To open a turbine for service, a hoist lifts off its half-round hood, of up to 80 kg, by two eyes on the crown. Each eye is welded to the 8 mm mild steel shell, of 370 mm outside radius, 32° to either side of the top, and takes a sling hook up to 30 mm thick at its tip; the slings pull in the plane of the hood's curve. Allow for the whole weight on one eye, doubled for a jerk, so 1.6 kN. Eighty are needed a year, painted with the hood.

The pull stays in one plane, so a flat plate in that plane is enough. It is cut from 20 mm S235 and needs no bending or drilling.

The 36 mm hole lets the 30 mm hook tip through with 6 mm to spare. Its centre is 402 mm from the hood's centre, which leaves 14 mm of plate between hole and shell. Outside, the plate is rounded at 40 mm about the same centre, so 22 mm surrounds the hole. The stress there is 1,600 / (2 × 22 × 20) = 1.8 MPa, so strength does not set the thickness.

The shell is the thin partner. The flanks therefore spread at 55° to a foot about 154 mm wide, cut to the shell's 370 mm radius. This spreads the pull along the weld, and it resists the sideways part of a sling's pull on an eye that leans 32°.

The part in FreeCAD (millimetres):

```python
"""Hood lug."""

import math
import FreeCAD as App
import Part
from FreeCAD import Vector

HOOD_R = 370
LUG_REACH = 402
LUG_FLANK = 55
LUG_R = 40
LUG_HOLE = 36
LUG_T = 20


def turn(point, angle, about=(0, 0)):
    """A point turned by an angle, and counted from another."""
    c, s = math.cos(math.radians(angle)), math.sin(math.radians(angle))
    return Vector(about[0] + point[0] * c - point[1] * s, about[1] + point[0] * s + point[1] * c, -LUG_T / 2)


def bore(shape, d, start, end, at=(0, 0)):
    """Cut a cylinder along z."""
    return shape.cut(Part.makeCylinder(d / 2, end - start, Vector(*at, start)))


apex = (0, LUG_REACH + LUG_R / math.cos(math.radians(LUG_FLANK)))
centre = (0, LUG_REACH)

# The flanks run tangent into the round end
left_foot = turn((-200, 0), LUG_FLANK, apex)
left = turn((0, LUG_R), LUG_FLANK, centre)
top = turn((0, LUG_R), 0, centre)
right = turn((0, LUG_R), -LUG_FLANK, centre)
right_foot = turn((200, 0), -LUG_FLANK, apex)

outline = Part.Wire([
    Part.LineSegment(left_foot, left).toShape(),
    Part.Arc(left, top, right).toShape(),
    Part.LineSegment(right, right_foot).toShape(),
    Part.LineSegment(right_foot, left_foot).toShape(),
])

lug = Part.Face(outline).extrude(Vector(0, 0, LUG_T))
lug = bore(lug, 2 * HOOD_R, -LUG_T, LUG_T)
lug = bore(lug, LUG_HOLE, -LUG_T, LUG_T, centre)

result = lug
Part.show(result)
```
